Lying lengthwise between a bench seat's end rails, which are 503 mm apart, this shaft drives two nuts apart to raise the seat, and 20,000 are needed a year. From its middle, the nuts (Tr16 x 4, one right-hand, one left-hand, 12 mm core, 18 mm thick) run from 70 to 147.5 mm and must stay in step; loose stop sleeves with 12 mm bores, countersunk to 14 mm at both ends, lie from 156.5 to 221.5 mm, thrust blocks with 11.5 mm bores sit at 229.5 mm, and the knobs' sockets, bored 11.5 mm and 14 mm deep, have their mouths at 237.5 mm and 4 mm cross pins at 243 mm. At the worst end a nut and a pin pull on the shaft with 4.3 kN, while the block lifts with 1,600 N, 21 mm inside the plate that holds the socket.

Bending settles the journals: 1,600 N x 21 mm is 34 N m, about 230 MPa in 11.4 mm, and the pull adds about 40. I choose C45, with about 340 MPa yield, turned from 16 mm bar and zinc plated.

At 11.4 mm the journals also pass through the nuts' 12 mm cores, so each nut goes on from its own end. At the pin hole about 57 mm² is left, or 75 MPa under 4.3 kN. Bending there, 1,600 N x 7 mm, adds about 165 MPa when the hole stands upright; the sum, 240 MPa, is still below yield.

Each thread runs from 57 to 157 mm, which covers the nut's full thickness at both ends of its travel, and has a relief at its start for the tool. The plain middle gives both nuts a shoulder to be run against and backed off from together. A 4 mm cross hole at mid-length is drilled first, and both threads are timed from it, so the seat lies level. At 501 mm the shaft drops between the rails of a finished frame.

CAD program (FreeCAD, mm):

```python
"""Lead screw. Right-hand thread toward +z, left-hand toward -z. Both are timed from the cross hole in the middle, so the seat lies level."""

import FreeCAD as App
import Part
from FreeCAD import Vector
from math import asin, cos, degrees, radians, tan

SEAT_L = 555
FRAME_Z = 396
RAIL_T = 26
INNER_X = SEAT_L / 2 - RAIL_T
APRON_H = 56
BASE_Z = FRAME_Z - APRON_H / 2  # middle of aprons, lower brackets and studs
SPINDLE_Z = FRAME_Z + 18
THREAD_D, PITCH, FLANK, CREST_GAP = 16, 4, 15, 0.25
GROOVE_FLOOR = 1.4  # gives pitch diameters of 13.74 on the screw and 14.26 in the nuts
PLAIN, THREAD_FROM, THREAD_TO = 49, 57, 157  # from the middle
SPINDLE_END = INNER_X - 1  # the screw passes between the end rails of the finished frame
JOURNAL_D = 11.4
ROOT_D = THREAD_D - PITCH - 2 * CREST_GAP
THRUST_L = 16
SOCKET_OUT = 11.5
PIN_D, PIN_AT = 4, 5.5  # from the socket's mouth; both ends lie open to a punch
SHEET_T = 2.5
BRACKET_H = 50
LUG_W = 24
LUG_AT, LUG_OUT = (LUG_W - BRACKET_H) / 2, SHEET_T + SOCKET_OUT + THRUST_L / 2  # its eye is plumb under the thrust block
ARM_L = 170
LUG_X, LUG_Z = INNER_X - LUG_OUT, BASE_Z + LUG_AT
SHANK_X = LUG_X + THRUST_L / 2
ARM_ANGLE = degrees(asin((SPINDLE_Z - LUG_Z) / ARM_L))
NUT_X = LUG_X - ARM_L * cos(radians(ARM_ANGLE))
FIRST_GROOVE = THREAD_FROM - 1.5 * PITCH + (NUT_X - THREAD_FROM) % PITCH  # in step with the nut


def cut_thread(body, floor, mouth, first, turns):
    """Cuts a right-hand trapezoidal groove about z, between two radii; it crosses +x at z = first."""
    wide = GROOVE_FLOOR / 2 + abs(mouth - floor) * tan(radians(FLANK))
    helix = Part.Wire(Part.makeLongHelix(PITCH, turns * PITCH, (THREAD_D - PITCH / 2) / 2, 0).Edges)
    corners = [(floor, -GROOVE_FLOOR / 2), (mouth, -wide), (mouth, wide), (floor, GROOVE_FLOOR / 2)]
    profile = Part.makePolygon([Vector(x, 0, z) for x, z in corners + corners[:1]])
    groove = helix.makePipeShell([profile], True, True)
    return body.cut(groove.translated(Vector(0, 0, first)))


step = (THREAD_D - JOURNAL_D) / 2
half = [(THREAD_D / 2, PLAIN - step), (JOURNAL_D / 2, PLAIN), (JOURNAL_D / 2, THREAD_FROM),
        (THREAD_D / 2, THREAD_FROM + step), (THREAD_D / 2, THREAD_TO - step), (JOURNAL_D / 2, THREAD_TO),
        (JOURNAL_D / 2, SPINDLE_END - 1), (JOURNAL_D / 2 - 1, SPINDLE_END), (0, SPINDLE_END)]
outline = half + [(x, -z) for x, z in reversed(half)]
# drawn on the -x side, which keeps the seam clear of the joints between the thread's turns
section = Part.Face(Part.makePolygon([Vector(-x, 0, z) for x, z in outline + outline[:1]]))
screw = section.revolve(Vector(0, 0, 0), Vector(0, 0, 1), 360)

# the first thread turns left-hand when it is mirrored to -z
thread = (ROOT_D / 2, THREAD_D / 2 + 0.5, FIRST_GROOVE, (THREAD_TO - THREAD_FROM) // PITCH + 2)
screw = cut_thread(screw, *thread).mirror(Vector(0, 0, 0), Vector(0, 0, 1))
screw = cut_thread(screw, *thread)

cross_holes = [
    Part.makeCylinder(PIN_D / 2, 2 * THREAD_D, Vector(-THREAD_D, 0, z), Vector(1, 0, 0))
    for z in (-SHANK_X - PIN_AT, 0, SHANK_X + PIN_AT)
]
screw = screw.cut(cross_holes)

result = screw
Part.show(result)
```
